In the gear case of a robot vacuum's drive wheel, this piece runs on a fixed 2 mm steel pin and passes the drive from a 14-tooth pinion of module 0.6, shift +0.25, to a 35-tooth axle gear of module 0.8, shift −0.35, each 18 mm away and both of acetal. Measured along the pin, the pinion spans 4.9 to 8.4 mm and the axle gear 8.4 to 12.7 mm, and the piece has to run between thrust faces at 5 and 13 mm, the first of them on a 5 mm boss of the case. The 14-tooth pinion is in one piece with a wheel of 25.7 mm outside diameter, whose upper face lies at 4.9 mm, just under this piece. The axle turns at 87 rpm and gives 0.15 N m, with peaks of 0.5 N m; the case is greased, and 400,000 pieces are needed a year.

The centre distances give 46 teeth on the wheel and 10 on the pinion, moulded as one piece so that no joint carries torque. PA6 is chosen because both partners are acetal, and unlike plastics wear each other less.

The pinion is the loaded end. At peak it carries 0.5 N m / 3.5 = 0.143 N m, or 36 N at its 4 mm pitch radius. Over 4.3 mm of tooth, with a form factor of about 0.3, that is 36/(4.3 × 0.8 × 0.3) = 35 MPa, and a third of it in normal running. A shift of +0.35 thickens the roots.

The wheel is 3 mm wide, and the pinion reaches past the axle gear's outer face. The whole is 7.8 mm long, which leaves 0.2 mm of end play. A 1 mm recess evens out the web. The bore is 2.1 mm. The gate lies on the wheel's flat face, 3.8 mm from the axis: there its vestige runs outside the case's 5 mm thrust boss and short of the neighbouring wheel, which comes within 5.2 mm of the axis.

The part in FreeCAD (millimetres):

```python
"""Second wheel gear."""

import math
import FreeCAD as App
import Part
from FreeCAD import Vector

WHEEL_STAGES = [(0.5, 10, 50, 0.35), (0.6, 14, 46, 0.25), (0.8, 10, 35, 0.35)]
BACKLASH = 0.1
PIN_D = 2


def path(*steps):
    """A closed outline: each step is a point, or (a point on the way, the end) for an arc."""
    edges, here = [], steps[0]
    for step in (*steps[1:], steps[0]):
        arc = isinstance(step, tuple)
        if arc:
            edges.append(Part.Arc(here, *step).toShape())
        elif here.distanceToPoint(step) > 1e-6:
            edges.append(Part.LineSegment(here, step).toShape())
        here = step[1] if arc else step
    return Part.Face(Part.Wire(edges))


def gear(stage, driven):
    """Involute teeth of 20 degrees with round roots, the first on +x. The driven wheel takes the backlash."""
    module, teeth, shift = stage[0], stage[1 + driven], -stage[3] if driven else stage[3]
    pitch, alpha = module * teeth / 2, math.radians(20)
    base, root, tip = pitch * math.cos(alpha), pitch + module * (shift - 1.25), pitch + module * (shift + 1)
    inv = lambda a: math.tan(a) - a
    thick = module * (math.pi / 2 + 2 * shift * math.tan(alpha)) - BACKLASH * driven
    half = lambda r: thick / (2 * pitch) + inv(alpha) - inv(math.acos(min(base / r, 1)))
    at = lambda r, k, off=0: Vector(r * math.cos(t := 2 * math.pi * k / teeth + off), r * math.sin(t), 0)
    on = lambda r, k, side: at(r, k, side * half(r))
    low = root + module / 4
    start, steps = max(base, low), [on(low, 0, -1)]
    for k in range(teeth):
        steps += [
            on(start, k, -1),
            (on((start + tip) / 2, k, -1), on(tip, k, -1)),
            on(tip, k, 1),
            (on((start + tip) / 2, k, 1), on(start, k, 1)),
            on(low, k, 1),
            (at(root, k + 0.5), on(low, k + 1, -1)),
        ]
    return path(*steps)


def prism(sketch, z0, z1):
    """The sketch extruded from z0 to z1."""
    return sketch.translated(Vector(0, 0, z0)).extrude(Vector(0, 0, z1 - z0))


def hole(d, z0, z1):
    return Part.makeCylinder(d / 2, z1 - z0, Vector(0, 0, z0))


def ring(outer, inner, z0, z1):
    return hole(outer, z0, z1).cut(hole(inner, z0, z1))


big = WHEEL_STAGES[1]
big_z = (5.1, 8.1)
small = WHEEL_STAGES[2]
small_z = (8.1, 12.9)

part = prism(gear(big, True), *big_z)
part = part.fuse(prism(gear(small, False), *small_z)).removeSplitter()

outer, web = big[0] * (big[2] - 3.2) - 3.6, big_z[1]
part = part.cut(ring(outer, small[0] * (small[1] + 3) + 1, (big_z[0] + big_z[1] + web) / 3, web))
part = part.cut(hole(PIN_D + 0.1, 0, 15))

result = part
Part.show(result)
```
